A worm turns a prosthetic thumb about its swing axis and must hold it there without power. Design the wheel that the worm drives. Datum: the swing axis, at the height of the worm's axis; z up.

- Worm: hardened steel, single right-hand start, module 0.5, pitch diameter 6 mm, pressure angle 25°, 12.05 mm from the swing axis.
- Shaft: 6.02 mm with two flats 4.50 mm apart, from z −1.2 up. Below that it has a collar 7 mm across, down to z −1.8.
- The thumb's carrier stands on the wheel at z 4.
- Room: a round pocket 20 mm across; a bush's end face at z −1.9; a fixed cover from z 2.2 to 3.3 with a 10 mm opening round the axis.
- Torque 1.1 N·m, swing 95°, greased.
- One per hand, 300 hands a year.

The centre distance leaves about 9.03 mm of pitch radius, which is 36 teeth of module 0.5. At 1.1 N·m the teeth carry 1.1 N·m / 9.03 mm = 122 N.

Phosphor bronze runs well against a hardened worm. The blank is turned and the flats are broached. The teeth are then cut by a hob slightly larger than the worm and fed straight in. This hollows them, so the worm bears along a line across each tooth and not at a point.

The rim is 3.6 mm wide and 19.5 mm across, which clears the pocket by 0.25 mm all round and the cover by 0.4 mm. A hub 9 mm across rises through the cover's opening to z 4 and carries the thumb. It also lengthens the grip on the shaft's flats to 5.2 mm. A recess 7.2 mm across and 0.6 mm deep takes the collar, so the wheel's underside stays 0.1 mm clear of the bush. The bore is 6.00 mm, a press fit on the shaft.

The part in build123d (millimetres):

```python
"""Swing wheel."""

from collections import namedtuple
from math import acos, asin, atan, cos, degrees, pi, radians, sin, sqrt, tan
from build123d import *

PZ = (0, 0, 1)
CUT, KEEP = Mode.SUBTRACT, Mode.INTERSECT
REAMER_ROOM, TAP_ROOM = 0.6, 1.6  # drilled past a reamer, and past a tap in pitches
Bore = namedtuple("Bore", "kind at way d depth sink pitch")


def flat(at, way, d, depth, sink=0):
    return Bore("flat", at, way, d, depth, sink, 0)


def way(place, d):
    return tuple((place * Pos(*d)).position - place.position)


def facing(at, z_dir, x_dir=None):
    return Location(Plane(origin=at, x_dir=x_dir, z_dir=z_dir))


def polar(r, angle, z=0):
    return (r * cos(radians(angle)), r * sin(radians(angle)), z)


MODULE, PRESSURE, BACKLASH = 0.5, 20, 0.05
STRONG_PRESSURE = 25  # pressure angle of the worm
WORM_D = 6
THROAT_DEEP, THROAT_HALF = 0.22, 1.05  # the wheels' rims are hollow
HOB_D, HOB_PLUNGE = 6.5, 0.42  # a hob a little larger than the worm hollows their teeth, which wrap 65 degrees of it
WRAP_HALF = sqrt(HOB_PLUNGE * (HOB_D - HOB_PLUNGE))
LEAD_ANGLE = degrees(asin(MODULE / WORM_D))
SWING_TEETH = 36
SWING_W = 3.6
CARRIER_FOOT = 4
SPIGOT_D = 6
SPIGOT_FLAT = 2.25
SPIGOT_COLLAR = (3.5, -1.2)  # the wheel is pressed down to it
SPIGOT_SOCKET = (SPIGOT_D / 2, SPIGOT_FLAT + 0.01)
SWING_HUB_R, COLLAR_RECESS = 4.5, flat((0, 0, -SWING_W / 2), PZ, 2 * SPIGOT_COLLAR[0] + 0.2, SPIGOT_COLLAR[1] + SWING_W / 2)


def outline(corners):
    """A closed outline through corners (u, v) or (u, v, radius)."""
    with BuildSketch() as sketch:
        with BuildLine():
            Polyline(*[c[:2] for c in corners], close=True)
        make_face()
        for u, v, radius in (c for c in corners if len(c) > 2 and c[2]):
            fillet(sketch.vertices().sort_by_distance((u, v, 0))[0], radius)
    return sketch.sketch


def disc(radius, u=0, v=0):
    with BuildSketch() as sketch:
        with Locations((u, v)):
            Circle(radius)
    return sketch.sketch


def along_z(sketch, z0, z1, mode=Mode.ADD, on=Location()):
    extrude(on * Pos(0, 0, z0) * sketch, z1 - z0, dir=way(on, PZ), mode=mode)


def drill_depth(h):
    """How deep the drill's full diameter goes before the reamer or tap."""
    return h.depth + (TAP_ROOM * h.pitch if h.pitch else REAMER_ROOM * ("ream" in h.kind))


def bore(holes):
    for h in holes:
        r, deep = h.d / 2, drill_depth(h)
        core = (h.d - h.pitch) / 2 if h.pitch else r - 0.05 * ("ream" in h.kind)
        steps = [(h.sink / 2, 0), (r, h.sink / 2 - r)] if h.sink else [(r, 0)]
        steps += [(r, h.depth)] + ([(core, h.depth), (core, deep)] if deep > h.depth else [])
        point = 0 if "flat" in h.kind else 0.6 * core
        revolve(facing(h.at, h.way) * (Plane.XZ * outline([(0, 0), *steps, (0, deep + point)])), Axis(h.at, h.way), mode=CUT)


def gear_radius(module, teeth, shift=0, helix=0):
    return module * (teeth / cos(radians(helix)) / 2 + 1 + shift)


def flank(module, teeth, shift=0, helix=0, pressure=PRESSURE, backlash=BACKLASH, past=0):
    """An involute tooth from root to tip, as (radius, half angle)."""
    slant = cos(radians(helix))
    alpha, pitch_r = atan(tan(radians(pressure)) / slant), module * teeth / slant / 2
    base, tip = pitch_r * cos(alpha), gear_radius(module, teeth, shift, helix)
    root, involute = tip - 2.25 * module, lambda a: tan(a) - a
    half = (module * (pi / 2 + 2 * shift * tan(radians(pressure))) - backlash) / slant / (2 * pitch_r) + involute(alpha)
    start = max(root, base)
    radii = [root] * (root < base) + [start + (tip + past - start) * f for f in (0, 0.4, 1)]
    return [(r, degrees(half - involute(acos(min(base / r, 1))))) for r in radii]


def tooth_gap(side, teeth):
    """The gap between two such flanks, on +X."""
    rise, fall = ([polar(r, s * (180 / teeth - a)) for r, a in side] for s in (-1, 1))
    with BuildSketch() as sketch:
        with BuildLine():
            for points in (rise, fall):
                ThreePointArc(points[0], *points[-2:])
            Line(rise[0], fall[0])
            Polyline(rise[-1], (side[-1][0] + MODULE, 0), fall[-1])
        make_face()
    return sketch.sketch


def wheel_blank(teeth, width):
    throat = gear_radius(MODULE, teeth, helix=LEAD_ANGLE)
    rim = throat + THROAT_DEEP
    with BuildPart() as blank:
        with BuildSketch(Plane.XZ):
            with BuildLine():
                ThreePointArc((rim, -THROAT_HALF), (throat, 0), (rim, THROAT_HALF))
                Polyline((rim, THROAT_HALF), (rim, width / 2), (0, width / 2), (0, -width / 2), (rim, -width / 2), (rim, -THROAT_HALF))
            make_face()
        revolve(axis=Axis.Z)
    return blank.part


def worm_wheel(teeth, width, backlash=BACKLASH):
    """Right-hand teeth, hollowed by a hob that is fed straight in: the worm bears on a line across each."""
    def section(z, rise):
        side = flank(MODULE, teeth, rise / MODULE, LEAD_ANGLE, STRONG_PRESSURE, backlash, past=0.15 - max(rise - THROAT_DEEP, 0))
        return Pos(0, 0, z) * Rot(0, 0, degrees(2 * z * sin(radians(LEAD_ANGLE)) / (MODULE * teeth))) * tooth_gap(side, teeth)

    with BuildPart(mode=Mode.PRIVATE) as gap:
        loft([section(-WRAP_HALF, HOB_PLUNGE), section(0, 0), section(WRAP_HALF, HOB_PLUNGE)])
        for s in (-1, 1):
            loft([section(s * z, HOB_PLUNGE) for z in (WRAP_HALF, width / 2 + 0.1)])
    add(wheel_blank(teeth, width))
    add([Rot(0, 0, (k + 0.5) * 360 / teeth) * gap.part for k in range(teeth)], mode=CUT)


def twin_flatted(radius, at):
    """A round with flats on +Y and -Y."""
    with BuildSketch() as sketch:
        Circle(radius)
        Rectangle(3 * radius, 2 * at, mode=KEEP)
    return sketch.sketch


with BuildPart() as wheel:
    worm_wheel(SWING_TEETH, SWING_W)
    along_z(disc(SWING_HUB_R), SWING_W / 2, CARRIER_FOOT)
    along_z(twin_flatted(*SPIGOT_SOCKET), -SWING_W, CARRIER_FOOT, CUT)
    bore([COLLAR_RECESS])

result = wheel.part
```
